This flat crank swings a gripper finger; two work side by side on each of four fingers, so 800 are needed a year. From its pivot, a 5 mm pin that turns in the gripper's body, a second 5 mm pin that turns in the finger lies 55 mm away. Neither pin may turn in the crank. The line between them swings from −2° to 51° to the gripper's axis. A 4 mm drive pin moves parallel to that axis, on a line 16 mm from the pivot toward the gripper's middle, 8 mm each way from the point opposite the pivot, and pushes each crank with up to 300 N. The gap for the crank is 5.5 mm. A parallel link, 11 mm wide with round ends, pivots 20 mm further forward and 14 mm nearer the middle.

The gap allows a 5 mm plate. I mill it from 7075-T6, because the lever must stay slim to pass the neighbouring link, and paint it with the holes masked.

The main bar is 11 mm wide, which leaves 2.3 mm to the parallel link where they come closest. Both 5 mm holes are 0.02 mm tight, so the pins are pressed in and turn only in body and finger.

The lever stands at right angles to the gripper's axis at mid-stroke, 24.5°. That splits the swing evenly, and the pin's distance from the pivot varies only from 16 to 17.9 mm. A short slot, 4.06 mm wide, takes up the difference.

At the ends the pin presses on the slot with 300 / cos 26.5° = 335 N. The resulting 6 N m gives about 66 MPa in the bar across the pivot hole, far below what 7075 bears. A 2 mm fillet eases one inner corner between bar and lever.

The model, in CadQuery:

```python
"""Finger crank."""

import cadquery as cq

GRIP_RANGE = (-2, 51)
PRESS = 0.02  # interference of a press fit

LINK_L = 55
LINK_W = 11
LINK_T = 5
PIN_D = 5
DRIVE_PIN_D = 4
LEVER, LEVER_MID = 16, sum(GRIP_RANGE) / 2  # the crank's lever points at the middle at half stroke


def link_bar():
    return cq.Workplane("XY").center(LINK_L / 2, 0).slot2D(LINK_L + LINK_W, LINK_W).extrude(LINK_T)


lever = cq.Workplane("XY").transformed(rotate=(0, 0, -90 - LEVER_MID))
lever_bar = lever.pushPoints([(9, 0)]).slot2D(18 + 9, 9).extrude(LINK_T)
drive_slot = (
    lever.pushPoints([(LEVER + 1, 0)])
    .slot2D(2.4 + DRIVE_PIN_D + 0.06, DRIVE_PIN_D + 0.06)
    .extrude(LINK_T)
)

result = (
    link_bar()
    .union(lever_bar)
    .edges(cq.selectors.NearestToPointSelector((3, -LINK_W / 2, LINK_T / 2)))
    .fillet(2)
    .cut(drive_slot)
    .faces(">Z")
    .workplane(origin=(0, 0, LINK_T))
    .pushPoints([(0, 0), (LINK_L, 0)])
    .hole(PIN_D - PRESS)
)
```
